A finger servo in a robotic hand carries its driver board on one flat side of its housing. The board and its solder joints need a cover that also holds the lead. 4,000 a year.

Datum: the board's rear edge; heights are from the housing's flat face.

- The face is 12 mm wide, with its long edges rounded to 0.5 mm, and runs from 13 mm behind the datum to 40.1 mm in front of it. The last 1.5 mm is the flange of the rod guide, flush with the housing.
- The board is 9.4 mm wide and 38.7 mm long. Its top lies at 0.9 mm and carries low components.
- Flexible tails 0.2 mm thick, within a 6 mm width, run along the face from the rear and up onto the board.
- A round lead of 2.3 mm is soldered to the board 7.4 mm from the datum. It leaves toward the rear over the tails, and a tug must not reach the solder.
- Free height over the face: 4 mm.
- The lid is glued to the face, after all soldering.

The lid is a shallow PC-ABS box, 11.8 mm wide, 48 mm long and 3.5 mm high, with walls of about 1.1 mm. Its room is 2.4 mm high, which leaves 1.5 mm above the board for components.

The lead doesn't fit under that roof: on the board it would reach 0.9 + 2.3 = 3.2 mm, and 3.4 mm over the tails' ends. A window in the roof, 7.2 mm wide, gives it room from its solder pads to the rear. But the window is 13.7 mm long and bares the solder joints of lead and tails, which the lid should cover. So once the lid is on, a strip of polyimide tape, 9.5 x 18 mm and 0.1 mm thick, closes it; that makes 3.6 mm of the 4 mm free.

Behind the room the lid is solid for 3 mm, with a tunnel for the lead. The tunnel's top is 2.5 mm above the face, exactly tails plus lead, so a plain tunnel would guide the lead but not squeeze it, and a tug would reach the solder. A cross rib in the tunnel's roof, 1 mm long, therefore comes down to 2.1 mm above the face and presses 0.4 mm into the lead. Its edges are rounded, to spare the insulation. The lead pushes back, so the lid is held down until its glue has set. How hard a tug it takes is still to be tested. A notch 0.25 mm deep lets the tails in below it.

Walls and room taper for the mould. Everything opens up or down, even the tunnel, which is open toward the face, so a plain two-plate mould is enough.

The part in build123d (millimetres):

```python
"""Servo lid.

The board's rear edge lies at z = 9.6 and the housing's flat face at y = -6. Heights over the face run toward -y, and the lead leaves toward -z.
"""

import math
from types import SimpleNamespace
from build123d import *

FIT = 0.05
TAPPED = (3.6, 4.6)  # thread and drilled depth of a blind M1.6 hole
CLEAR = {1.6: 1.8, 2: 2.2, 2.5: 2.7, 3: 3.4}
SERVO_W = 12
SERVO_REAR = 5
MOTOR_D, MOTOR_REAR, GEARHEAD_L, SHOULDER_T, SHOULDER_BORE = 10, 5.3, 6.5, 1, 4
BEARING_W = 3.5
BEARING_BORE = 8.03
GUIDE_BORE = 9
SCREW_D = 3
JOURNAL_D = 3.01
COLLAR_D = 5
COLLAR_T = 0.8
SCREW_BUSH_T = 1
SCREW_RELIEF = (2.3, 0.8)  # the thread runs out into this groove, so the nut is free right back to the bush
END_FLOAT = 0.1  # the screw bush lies on a step. Step and collar are each cut in one chucking to 0.02, the bearing is 0.05 under at most: 0.06 to 0.19
TANG_D, TANG_W, TANG_L = 2.8, 1, 1.8
NUT_D, NUT_FLATS, NUT_L, NUT_THREAD, ROD_D, ROD_BORE, NOSE_T = 8.6, 6.1, 2.2, 10, 4.5, 3.15, 1.5
SERVO_SCREWS = [(4.5, 4.5), (-4.5, -4.5)]
STUD_D = 3.5
STUD_PITCH = 0.35
STUD_L = 4
TUBE_D = 5.95
SPIGOT_L = 5
NOSE_BORES = {"finger": ROD_D + FIT, "thumb": TUBE_D + FIT}
DIAPHRAGM_Z = 3.6
DRIVER_W, DRIVER_T, DRIVER_Z, DRIVER_L, FILM_T, LEAD_Z, LID_H, LID_T = 9.4, 0.8, 9.6, 38.7, 0.1, 17, 3.5, 1.1
LEAD_D, BRAID_D, CLAMP_Z, CLAMP_RIB = 2.3, 2.8, (1.5, 4.5), (1, 0.4)  # the lead, bare and in its braid; the finger lid's clamp, and its rib's length and bite into the lead
NECK_D = 4.8
NECK_Y = (-10.5, -13.5)
TAB_NOTCH, TAIL_T, TAIL_LAP, TAIL_X = (6, 1.2), 0.2, 1.6, 2.25
TRACK_BED = (5, 0.5, 16)
WIPER_D = 1.5
WIPER_Y = -2.8
WIPER_SLOT = 3


def stations(can, travel, rod, screw):
    """Where each part of a servo begins, from the length of its motor, its nut's travel, and the lengths of rod and thread."""
    shoulder = MOTOR_REAR + can + GEARHEAD_L
    collar = shoulder + SHOULDER_T + BEARING_W
    nut = collar + COLLAR_T + END_FLOAT + SCREW_BUSH_T
    front = nut + NUT_L + travel
    return SimpleNamespace(gearhead=MOTOR_REAR + can, shoulder=shoulder, bearing=shoulder + SHOULDER_T, collar=collar, nut=nut, front=front, nose=front + NOSE_T, rod=nut + rod, tip=nut + screw)


SERVO = {"finger": stations(25, 11.2, 22.8, 18.5), "thumb": stations(20, 7.8, NUT_L + SPIGOT_L, 11.5)}
DRIVER_Y, DRIVER_SHIFT = -SERVO_W / 2 - FILM_T, {kind: z.front - SERVO["thumb"].front for kind, z in SERVO.items()}  # board and lid keep to the servo's front


def front(y=0):
    """The plane at y as seen from the back of the hand; it extrudes toward the back."""
    return Plane.XZ.offset(-y)


def side(x=0):
    return Plane.YZ.offset(x)


def level(z=0):
    return Plane.XY.offset(z)


def outline(plane, corners):
    """A polygon; a third number rounds that corner."""
    with BuildSketch(plane) as sketch:
        turn = sum(a[0] * b[1] - a[1] * b[0] for a, b in zip(corners, [*corners[1:], corners[0]]))
        Polygon(*[c[:2] for c in corners][::1 if turn > 0 else -1], align=None)
        for u, v, radius in (c for c in corners if len(c) > 2):
            fillet(sketch.vertices().sort_by_distance((u, v))[0], radius)
    return sketch.sketch


def belt(plane, wheels):
    """The outline that runs anticlockwise round circles (u, v, radius): 0 is a corner, a negative radius a hollow."""
    spans = []
    for (u0, v0, r0), (u1, v1, r1) in zip(wheels, [*wheels[1:], wheels[0]]):
        a = math.atan2(v1 - v0, u1 - u0) - math.acos((r0 - r1) / math.hypot(u1 - u0, v1 - v0))
        out = Vector(math.cos(a), math.sin(a))
        spans.append((Vector(u0, v0) + out * r0, Vector(u1, v1) + out * r1))
    with BuildSketch(plane) as sketch:
        with BuildLine():
            for (a, b), (c, _) in zip(spans, [*spans[1:], spans[0]]):
                Line(a, b)
                if (c - b).length > 1e-6:
                    TangentArc(b, c, tangent=b - a)
        make_face()
    return sketch.sketch


def box(u0, u1, v0, v1, radius=0):
    return [(u, v, radius) if radius else (u, v) for u, v in ((u0, v0), (u1, v0), (u1, v1), (u0, v1))]


def discs(plane, places, d):
    with BuildSketch(plane) as sketch:
        with Locations(*places):
            Circle(d / 2)
    return sketch.sketch


def lathe(profile, mode=Mode.ADD):
    """Turns (diameter, z) points about z."""
    revolve(outline(Plane.XZ, [(d / 2, *rest) for d, *rest in profile]), Axis.Z, mode=mode)


SERVO_SECTION = box(-SERVO_W / 2, SERVO_W / 2, -SERVO_W / 2, SERVO_W / 2, 0.5)


def make_servo_housing(kind):
    z, face = SERVO[kind], -SERVO_W / 2
    with BuildPart() as housing:
        extrude(outline(level(SERVO_REAR), SERVO_SECTION), z.front - SERVO_REAR)
        lathe([(0, SERVO_REAR), (MOTOR_D + FIT + 0.6, SERVO_REAR), (MOTOR_D + FIT, SERVO_REAR + 0.3), (MOTOR_D + FIT, z.shoulder), (SHOULDER_BORE, z.shoulder),
               *front_bore(kind), (0, z.front)], Mode.SUBTRACT)
        extrude(outline(level(SERVO_REAR), box(-TAB_NOTCH[0] / 2, TAB_NOTCH[0] / 2, -7, -3)), TAB_NOTCH[1], mode=Mode.SUBTRACT)  # for the tails of motor and gauge
        for width, depth, length in housing_slots(kind):
            with BuildSketch(front(face)):
                SlotCenterPoint((0, z.front), (0, z.front - length), width)
            extrude(amount=-depth, mode=Mode.SUBTRACT)
        for end, toward in ((SERVO_REAR, 1), (z.front, -1)):
            extrude(discs(level(end), SERVO_SCREWS, 1.6), toward * TAPPED[0], mode=Mode.SUBTRACT)
            extrude(discs(level(end), SERVO_SCREWS, 1.25), toward * TAPPED[1], mode=Mode.SUBTRACT)
    return housing.part


def front_bore(kind):
    """The bearing's seat, the step that the screw bush lies on, and the guide's bore."""
    z = SERVO[kind]
    step = z.nut - SCREW_BUSH_T
    return [(SHOULDER_BORE, z.bearing), (BEARING_BORE, z.bearing), (BEARING_BORE, step), (GUIDE_BORE, step), (GUIDE_BORE, z.front - 0.3), (GUIDE_BORE + 0.6, z.front)]


def housing_slots(kind):
    """Width, depth and length of the track's bed and of the wiper's slot; both open to the front."""
    return TRACK_BED, (WIPER_SLOT, 2.5, SERVO[kind].front - SERVO[kind].nut - WIPER_SLOT / 2)


def tail(kind, y, z):
    """Side view of a flexible lead that leaves (y, z), runs along the housing and laps onto the top of the board."""
    t, face, top, edge = TAIL_T, -SERVO_W / 2, DRIVER_Y - DRIVER_T, DRIVER_Z + DRIVER_SHIFT[kind]
    return [(y, z + t), (face, z + t), (face, edge - t), (top, edge - t), (top, edge + TAIL_LAP), (top - t, edge + TAIL_LAP), (top - t, edge - 2 * t), (face - t, edge - 2 * t), (face - t, z)]


def make_gauge(kind):
    with BuildPart() as gauge:
        extrude(discs(level(DIAPHRAGM_Z), [(0, 0)], 7.5), TAIL_T)
        extrude(outline(side(), [(-3, DIAPHRAGM_Z), *tail(kind, -3, SERVO_REAR), (-3 - TAIL_T, SERVO_REAR), (-3 - TAIL_T, DIAPHRAGM_Z)]), 1.3, both=True)
    return gauge.part


def make_gearmotor(kind):
    z = SERVO[kind]
    with BuildPart() as motor:
        lathe([(0, MOTOR_REAR), (MOTOR_D, MOTOR_REAR), (MOTOR_D, z.gearhead - 0.2), (MOTOR_D - 0.4, z.gearhead), (MOTOR_D, z.gearhead + 0.2), (MOTOR_D, z.shoulder - 0.3), (MOTOR_D - 0.6, z.shoulder),
               (TANG_D + FIT, z.shoulder), (TANG_D + FIT, z.shoulder - 1.5), (0, z.shoulder - 1.5)])
        for x in (-TAIL_X, TAIL_X):
            extrude(outline(side(x), [*tail(kind, -3.5, MOTOR_REAR + 0.2), (-3.5, MOTOR_REAR + 0.2)]), 0.6, both=True)
    return motor.part


def double_d(z, d, flats):
    with BuildSketch(level(z)) as sketch:
        Circle(d / 2)
        Rectangle(flats, d + 1, mode=Mode.INTERSECT)
    return sketch.sketch


def make_lead_screw(kind):
    """Its collar pushes on the thrust bearing and pulls on the screw bush."""
    z, (neck, relief) = SERVO[kind], SCREW_RELIEF
    with BuildPart() as screw:
        lathe([(0, z.bearing), (JOURNAL_D - 0.4, z.bearing), (JOURNAL_D, z.bearing + 0.2), (JOURNAL_D, z.collar), (COLLAR_D, z.collar), (COLLAR_D, z.collar + COLLAR_T), (SCREW_D, z.collar + COLLAR_T),
               (SCREW_D, z.nut), (neck, z.nut), (neck, z.nut + relief), (SCREW_D, z.nut + relief), (SCREW_D, z.tip - 0.35), (SCREW_D - 0.7, z.tip), (0, z.tip)])
        extrude(outline(level(z.bearing), box(-TANG_W / 2, TANG_W / 2, -3, 3)), TANG_L, mode=Mode.SUBTRACT)
    return screw.part


def make_nut_rod(kind):
    """Drive nut and push rod in one; its flats run in the guide, and it carries the wiper. A finger's is bored clear of the screw in front, and tapped for the rod end; the thumb's is only a threaded spigot."""
    z = SERVO[kind]
    with BuildPart() as rod:
        extrude(double_d(z.nut, NUT_D, NUT_FLATS), NUT_L)
        lathe([(0, z.nut), (ROD_D, z.nut), (ROD_D, z.rod - 0.15), (ROD_D - 0.3, z.rod), (0, z.rod)])
        extrude(discs(level(z.nut), [(0, 0)], SCREW_D), z.rod - z.nut, mode=Mode.SUBTRACT)
        if kind == "finger":
            extrude(discs(level(z.nut + NUT_THREAD), [(0, 0)], ROD_BORE), z.rod, mode=Mode.SUBTRACT)
            extrude(discs(level(z.rod), [(0, 0)], STUD_D), -STUD_L - 2 * STUD_PITCH, mode=Mode.SUBTRACT)
        extrude(discs(front(WIPER_Y), [(0, z.nut + NUT_L / 2)], WIPER_D + FIT), 2, mode=Mode.SUBTRACT)
    return rod.part


def make_rod_guide(kind):
    """Its two prongs stop the nut turning and keep the screw bush in without pressing on it; its flange guides the rod."""
    z = SERVO[kind]
    with BuildPart() as guide:
        extrude(discs(level(z.front), [(0, 0)], GUIDE_BORE - FIT), z.nut + FIT - z.front)
        extrude(outline(level(z.nut), box(-NUT_FLATS / 2 - FIT, NUT_FLATS / 2 + FIT, -5, 5)), z.front - z.nut, mode=Mode.SUBTRACT)
        extrude(outline(level(z.front), SERVO_SECTION), NOSE_T)
        extrude(discs(level(z.front), [(0, 0)], NOSE_BORES[kind]), NOSE_T, mode=Mode.SUBTRACT)
        extrude(discs(level(z.front), SERVO_SCREWS, CLEAR[1.6]), NOSE_T, mode=Mode.SUBTRACT)
    return guide.part


def lid_room(kind):
    """Half width and both ends of the room under a lid."""
    return DRIVER_W / 2 + 0.1, CLAMP_Z[1] if kind == "finger" else DRIVER_Z - 0.6, DRIVER_Z + DRIVER_L + 0.1


def lead_tunnel():
    """The lead's way out to the rear; a cross rib in its roof presses into the lead."""
    face, half, middle, (length, bite) = -SERVO_W / 2, LEAD_D / 2, sum(CLAMP_Z) / 2, CLAMP_RIB
    roof, reach = face - TAIL_T - LEAD_D, length / 2
    with BuildPart() as tunnel:
        extrude(belt(level(CLAMP_Z[1] + 1), [(half + 0.03, face, 0), (-half - 0.03, face, 0), (0, face - TAIL_T - half, half)]), -25)
        extrude(outline(side(), [(roof + bite, middle - reach, 0.2), (roof + bite, middle + reach, 0.2), (roof - 0.5, middle + reach + 0.1), (roof - 0.5, middle - reach - 0.1)]), 3, both=True, mode=Mode.SUBTRACT)
    return tunnel.part


def lead_neck(profile):
    """Turns (diameter, y) points about the lead where it rises from its pads."""
    with BuildPart() as neck:
        lathe([(d, -y) for d, y in [(0, profile[0][1]), *profile, (0, profile[-1][1])]])
    return from_back((0, LEAD_Z), 0) * neck.part


def lead_funnel(grow=0):
    return lead_neck([(6.4 + grow, LID_T + 0.1 - SERVO_W / 2 - LID_H), (BRAID_D + grow, NECK_Y[0] + 0.4)])


def make_servo_lid(kind):
    """A finger's lid pinches the lead in a tunnel along the housing. The thumb's lets it out through a slit neck, which a crimped ferrule closes on it."""
    face, (half, z0, z1), (root, top) = -SERVO_W / 2, lid_room(kind), NECK_Y
    rear = CLAMP_Z[0] + LID_T if kind == "finger" else z0
    with BuildPart() as room:
        extrude(outline(front(face), box(-half, half, z0, z1)), LID_H - LID_T, taper=1)
        chamfer(room.faces().sort_by(Axis.Y)[0].edges(), 0.6)
    with BuildPart() as lid:
        loft([outline(front(y), box(-half - wall, half + wall, rear - wall, z1 + wall, 1.2)) for y, wall in ((face, LID_T), (face - LID_H, LID_T - 0.1))], ruled=True)
        chamfer(lid.faces().sort_by(Axis.Y)[0].edges(), 0.9)
        add(room.part, mode=Mode.SUBTRACT)
        extrude(outline(front(face), box(-TAB_NOTCH[0] / 2, TAB_NOTCH[0] / 2, 0, DRIVER_Z)), TAIL_T + FIT, mode=Mode.SUBTRACT)
        if kind == "finger":
            extrude(outline(front(face - LID_H), box(-3.6, 3.6, z0 + 0.8, LEAD_Z + 2, 1)), 2, dir=(0, 1, 0), taper=1, mode=Mode.SUBTRACT)  # room for the lead; closed with polyimide tape once the lid is on
            add(lead_tunnel(), mode=Mode.SUBTRACT)
        else:
            add(lead_neck([(NECK_D + 2, face - LID_H), (NECK_D, root), (NECK_D - 0.06, top)]))
            add([lead_funnel(), lead_neck([(BRAID_D, root + 0.4), (BRAID_D + 0.06, top)])], mode=Mode.SUBTRACT)
            extrude(outline(level(LEAD_Z), [(-0.25, root - 0.2), (0.25, root - 0.2), (0.3, top), (-0.3, top)]), NECK_D, both=True, mode=Mode.SUBTRACT)
    return lid.part


def from_back(place, y):
    return Pos(place[0], y, place[1]) * Rot(90, 0, 0)


housing, gauge, gearmotor, lead_screw, nut_rod, guide, lid = ({kind: make(kind) for kind in SERVO} for make in (
    make_servo_housing, make_gauge, make_gearmotor, make_lead_screw, make_nut_rod, make_rod_guide, make_servo_lid))

result = lid['finger']
```
